- Closes a meter's case behind two push buttons, 18 mm apart, one above the other. It also limits and locks the lower one.
- Datum: a flat oval face, 37.4 x 19.4 mm, inside the polycarbonate front cover. Depths run inward from it.
- Six pegs stand around that face, 1.8 mm thick there, at (±10.65, ±6) and (0, ±19.65) from its centre.
- Button flanges: 16.6 mm across, undersides 1.55 mm deep at rest; from there they move 0.25 mm inward when pressed, and have 0.35 mm of play outward.
- The lower button has a lug 2.4 mm wide at radius 6.2 to 8 mm, ending 3.1 mm deep. It swings from 3 o'clock through 6 to 9, where pressing must be impossible.
- Two 3.5 mm switch stems pass through on the button axes. Each has a 12 x 8.8 mm rubber boot that needs a flat seat 5.6 mm deep.
- Splashes pass the buttons but must not reach the live board.
- Yearly need: 200,000.

This part is both a splash barrier and the lock's fixed half. I mould it in the cover's own flame-retardant polycarbonate, so that the two can be welded by ultrasound. A ridge 0.3 mm high around the rim melts first and closes the joint. The 1.2 mm wall fits inside the six pegs, which place it.

The floor is 1.5 mm thick. Its outside is the boots' seat, and its inside lies 4.1 mm deep, 1 mm clear of the lug, so the unlocked button can travel its 0.25 mm.

Two stops overlap the lug by 1 mm, or by 0.65 mm when the button is at its outermost, and end the half turn. At 9 o'clock a ledge stands level with the lug's end, 3.1 mm deep, and blocks the press. A ramp rising 0.6 mm over 2 mm leads the lug onto it.

Stops and ledge are repeated at the other end, turned by 180 degrees, so the cup fits either way round. The upper button's flange passes above them.

These depths hold once the ridge has melted. Its section of 0.1 mm² becomes a film less than 0.1 mm thick on the 1.2 mm wall, so welding brings the cup about 0.2 mm nearer to the cover. The wall therefore ends only 0.1 mm short of the datum face, and the whole ridge stands 0.2 mm past it. With a wall 0.2 mm lower, the boots' seat would end 5.4 mm deep instead of 5.6, and the stops would clear a pressed flange by 0.1 mm instead of 0.3, too little for moulding tolerances.

The part in OpenSCAD (millimetres):

```openscad
// Button cup. Closes the case behind both buttons, and locks the lower one; it fits either way round.
// Seen from the front, X runs right and Y up from the middle of the datum face. Z runs outward, and that face lies at Z = BUTTON_SEAT.

$fn = 96;
eps = 0.01;

DRAFT = 1;
PLAY = 0.2;
BUTTON_FLANGE = [16.6, 1.2];
BUTTON_PITCH = 18;
BUTTON_SEAT = 58.6;
LOCK_LUG = [2.4, 1.8];
LOCK_R = 7.1;
LOCK_Z = 55.5;
// energy directors of the ultrasonic welds, drawn before they melt flat
RIDGE_W = 0.5;
RIDGE_H = 0.3;
MELT_T = 0.1;  // the film that the ridge leaves between wall and cover
BOARD_Z = 46.4;
BOARD_T = 1.6;
BOARD_TOP = BOARD_Z + BOARD_T;
STEM_HOLE = 4.9;
BOOT_SEAT = BOARD_TOP + 5;
CUP_WALL = 1.2;

bore = BUTTON_FLANGE[0] + 2 * PLAY;
cup_floor = BOOT_SEAT + 1.5;
lug = LOCK_LUG[0] / 2;

// Stretches a round part into an oval that spans both buttons.
module oval() {
    hull()
        for (s = [1, -1])
            translate([0, s * BUTTON_PITCH / 2, 0]) children();
}

// An oval of end radius r at the top, narrowed by the draft to a rounded bottom edge.
module basin(r, top, bottom, radius) {
    low = r - (top - bottom) * tan(DRAFT);
    x = low + radius * tan(DRAFT) - radius / cos(DRAFT);
    steps = 24;
    oval()
        rotate_extrude()
            polygon([
                [0, top],
                [0, bottom],
                for (i = [0 : steps])
                    let (a = -90 + i * (90 - DRAFT) / steps)
                        [x + radius * cos(a), bottom + radius + radius * sin(a)],
                [r, top]
            ]);
}

// The ridge that starts an ultrasonic weld, along an oval of end radius r.
module director(z, r) {
    slope = tan(30);
    difference() {
        oval()
            translate([0, 0, z - eps])
                cylinder(h = RIDGE_H + eps,
                         r1 = r + RIDGE_W / 2 + eps * slope,
                         r2 = r + RIDGE_W / 2 - RIDGE_H * slope);
        oval()
            translate([0, 0, z - 2 * eps])
                cylinder(h = RIDGE_H + 3 * eps,
                         r1 = r - RIDGE_W / 2 - 2 * eps * slope,
                         r2 = r - RIDGE_W / 2 + (RIDGE_H + eps) * slope);
    }
}

module lock() {
    inner = LOCK_R - 1.2;
    depth = bore / 2 - inner;
    // stops, half a turn apart
    for (x = [inner, -bore / 2])
        translate([x, lug, cup_floor - eps])
            cube([depth, 1.5, LOCK_Z + 1 - cup_floor + eps]);
    // ledge with its ramp, run into the stop beside it
    translate([-bore / 2, 0, 0])
        rotate([90, 0, 90])
            linear_extrude(depth)
                polygon([
                    [lug + eps, cup_floor - eps],
                    [lug + eps, LOCK_Z],
                    [-lug, LOCK_Z],
                    [-lug - 2, LOCK_Z - 0.6],
                    [-lug - 2, cup_floor - eps]
                ]);
}

module cup() {
    difference() {
        union() {
            difference() {
                basin(bore / 2 + CUP_WALL, BUTTON_SEAT - MELT_T, BOOT_SEAT, 1.5 * CUP_WALL);
                basin(bore / 2, BUTTON_SEAT, cup_floor, CUP_WALL / 2);
            }
            for (turn = [0, 180])
                rotate([0, 0, turn])
                    translate([0, -BUTTON_PITCH / 2, 0]) lock();
        }
        // stem holes
        for (s = [1, -1])
            translate([0, s * BUTTON_PITCH / 2, BOOT_SEAT - eps])
                cylinder(h = BUTTON_SEAT - BOOT_SEAT + eps,
                         r1 = STEM_HOLE / 2 - (BUTTON_SEAT - BOOT_SEAT + eps) * tan(DRAFT),
                         r2 = STEM_HOLE / 2);
    }
    // stands past the datum face until it melts
    director(BUTTON_SEAT - MELT_T, bore / 2 + CUP_WALL / 2);
}

cup();
```
